First gear of a toy's clockwork. It turns loose on the winding shaft and takes the spring's torque from a ratchet.

Datum: the shaft's axis, and the case boss that this gear runs on, in mm.
- Boss: 3.2 across, at 0. Shaft: 2.0, with a 3.4 shoulder that pushes this gear toward the boss with up to 70 N.
- It drives a PA6 pinion: module 0.3, 10 teeth, 20 degrees, profile shift +0.5, centre 7.6 away, from 2.1 to 4.5. The pinion must turn about four times as fast.
- Other wheels fill the space below 2.1, down to 2.9 from the axis. A fixed plate lies at 4.6.
- Ratchet: two springy arms opposite each other, with noses at a radius of 4.72, lying between 3.2 and 4.4. They can give 0.5, and push clockwise, seen from the plate.

Torque is 14.8 N mm from the spring, and 60 at worst from fingers. Make 300,000 a year.

Centre distance and module leave room for 41 teeth, which gives 4.1 times. The gear is injection moulded in acetal, which runs well on steel and against the PA6 pinion.

There is no height to spare for a separate clutch. The toothed rim is therefore 2.1 mm wide with a 0.8 mm web, and the ratchet lies in the 1.3 mm recess. Twelve catches, 4.4 mm in radius at the tips and 4.75 at the roots, stand on the recess's wall. Their steep sides take the arms' push, and about 0.8 mm of rim remains behind them under the teeth.

Below the web a 5 mm hub passes the other wheels with 0.4 mm to spare and runs on the boss. A pull of 70 N goes straight through it, with about 20 MPa under the shoulder.

The bore is 2.08 mm for the 2 mm shaft. The teeth have a negative shift to suit the pinion, and are thinned by 0.08 mm. The centre distance of 7.6 mm is 0.05 mm less than the standard one, which leaves about 0.04 mm of backlash.

The part in CadQuery (millimetres):

```python
"""Drive gear. The face of the case boss, the brief's 0, lies at z = -4, and z points toward the plate."""

from math import acos, cos, degrees, radians, sin, tan
import cadquery as cq


def polar(radius, angle):
    return cq.Vector(radius * cos(radians(angle)), radius * sin(radians(angle)))


LEAD_IN = 0.3
SHAFT_D = 2
CASE_W = 11
FLOOR, LID, PLATE = 1, 0.9, 0.8  # thickness of the gear case's floor, the spring case's floor and the partition
SPRING_ROOM = 3.2
SIDE = CASE_W / 2
GEAR_FLOOR, SPRING_FLOOR = -SIDE + FLOOR, SIDE - LID
SPRING_RIM = SPRING_FLOOR - SPRING_ROOM
GEAR_RIM = SPRING_RIM - PLATE
PLAY = 0.08
END_PLAY = 0.1
MODULE, PRESSURE_ANGLE, DEDENDUM, BACKLASH = 0.3, 20, 1.4, 0.08  # the backlash comes off the wheels alone
WHEEL_FLARE = 0.13  # by which the teeth widen on each side toward their roots
DRIVE_TEETH = 41
SHIFT = 0.5  # profile shift, in modules
LOW, HIGH = GEAR_FLOOR + END_PLAY, GEAR_RIM - END_PLAY
TIER_3 = (-1.6, HIGH)
DRIVE_HUB_D = 5
GATE_ROOM = 0.5
WEB, CATCHES, CATCH_TIP, CATCH_ROOT, CATCH_LAND = 0.8, 12, 4.4, 4.75, 6
STOP_Z = TIER_3[0] + WEB


def gear_outline(teeth):
    """An involute spur gear with a tooth along +x."""
    pitch, angle = MODULE * teeth / 2, radians(PRESSURE_ANGLE)
    base, tip, root = pitch * cos(angle), pitch + MODULE * (1 - SHIFT), pitch - MODULE * (DEDENDUM + SHIFT)
    at_pitch = 90 / teeth + degrees((-MODULE * SHIFT * tan(angle) - BACKLASH / 2) / pitch)

    def half_tooth(r):
        roll = acos(min(base / r, 1))
        return at_pitch + degrees(tan(angle) - angle - tan(roll) + roll)

    def arc(r, start, end):
        return cq.Edge.makeThreePointArc(polar(r, start), polar(r, (start + end) / 2), polar(r, end))

    radii = [base + (tip - base) * share for share in (0, 0.15, 0.4, 0.7, 1)]
    foot = half_tooth(base) + degrees(WHEEL_FLARE / root)
    edges = []
    for k in range(teeth):
        middle = 360 * k / teeth
        for side in (-1, 1):
            flank = [polar(r, middle + side * half_tooth(r)) for r in radii]
            edges.append(cq.Edge.makeSpline(flank))
            edges.append(cq.Edge.makeTangentArc(flank[0], -flank[0], polar(root, middle + side * foot)))
        edges.append(arc(tip, middle - half_tooth(tip), middle + half_tooth(tip)))
        edges.append(arc(root, middle + foot, middle + 360 / teeth - foot))
    return cq.Wire.assembleEdges(edges)


gear = (
    cq.Workplane("XY")
    .add(gear_outline(DRIVE_TEETH))
    .toPending()
    .extrude(TIER_3[1] - TIER_3[0])
    .translate((0, 0, TIER_3[0]))
)
hub = (
    cq.Workplane("XY", origin=(0, 0, LOW + GATE_ROOM))
    .circle(DRIVE_HUB_D / 2)
    .extrude(TIER_3[0] - LOW - GATE_ROOM)
)

# Ring of catches in its face: the pawl pushes their steep sides clockwise
catch = ((CATCH_TIP, 0), (CATCH_ROOT, 0), (CATCH_ROOT, CATCH_LAND))
recess = (
    cq.Workplane("XY", origin=(0, 0, STOP_Z))
    .polyline([polar(r, 360 * k / CATCHES + turn) for k in range(CATCHES) for r, turn in catch])
    .close()
    .extrude(HIGH - STOP_Z)
)

bore_d = SHAFT_D + PLAY
result = (
    gear.union(hub)
    .cut(recess)
    .copyWorkplane(cq.Workplane("XY", origin=(0, 0, STOP_Z)))
    .pushPoints([(0, 0)])
    .cskHole(bore_d, bore_d + 2 * LEAD_IN, 90)
)
```
